This small piece stops a bearing nut from turning on the fixed spindle of an excavator's track drive. Positions are outboard from the nut's outer face.

- Nut: 290 mm outside, with eighteen M8 threads on a 266 mm circle.
- Spindle: 240 mm in diameter, with a thread of 3 mm pitch for the nut, ending at 4 mm. Five equally spaced slots in its end are 20 mm wide, open outboard, with flat floors 110 mm from the axis. From 4 to 30 mm the spindle is thinner than the slots' floors; from 30 to 52 mm it has a spline 232 mm across its tips, which the plate must pass when it is fitted.
- The nut may stop wherever a slot lies midway between two of its threads.
- Room: a hub with a 318 mm bore turns round it, and the next part starts at 29 mm.
- Load: 46 N m at most, the nut's unscrewing torque if vibration cancelled all friction under 96 kN of thrust.
- It must come off for bearing repairs.
- Gear oil, -20 to 90 °C.
- 3,000 a year.

A slot always ends up midway between two threads of the nut, so the plate is a T. Its bar takes two M8 screws 46.2 mm apart, and its tongue points inward between them.

The tongue is 19.5 mm wide in the 20 mm slot and stops 1 mm short of the floor. With the 9 mm screw holes, the nut could turn about 0.4° either way before the plate held it, which moves the bearings by only 0.003 mm.

The plate is 4 mm thick, so it ends level with the spindle. At the tongue 46 N m becomes 46 / 0.1155 m = 400 N, or 5 MPa of shear over 19.5 × 4 mm, so plain S355 is plenty. The bar's outer corners stay inside the nut's rim, clear of the turning hub. To pass the spline, the plate is held 6 mm further from the axis, and then moved in to its slot.

It is flat and of one thickness, so a laser cuts it complete, and 3,000 a year need no stamping die. Its corners are rounded to 1.5 mm.

The model, in OpenSCAD:

```openscad
// Lock plate. Its tongue lies in a slot of the spindle. Holes and slots line up every 4 degrees, or 0.03 mm of the bearings' setting.
// Drawn from midway between its screws, 131 mm from the spindle's axis, which lies toward -X.

$fn = 96;

SPINDLE_R = 120;
NUT_HOLE_R = 133;
NUT_HOLES = 18;
LOCK_T = 4;
LOCK_SLOT_W = 20;
LOCK_SLOT_R = 110;

LOCK_X = NUT_HOLE_R * cos(180 / NUT_HOLES);
LOCK_Y = NUT_HOLE_R * sin(180 / NUT_HOLES);

// Rounds all corners, outer and inner, to radius r.
module fillet_all(r) {
    offset(r = -r) offset(r = 2 * r) offset(delta = -r) children();
}

module plan() {
    tongue_l = LOCK_X - LOCK_SLOT_R - 1;
    tongue_w = LOCK_SLOT_W - 0.5;

    difference() {
        fillet_all(1.5) union() {
            square([2 * (LOCK_X - SPINDLE_R - 1), 2 * LOCK_Y + 20], center = true);
            translate([-tongue_l, -tongue_w / 2]) square([tongue_l, tongue_w]);
        }
        for (y = [-LOCK_Y, LOCK_Y])
            translate([0, y]) circle(r = 4.5);
    }
}

linear_extrude(height = LOCK_T) plan();
```
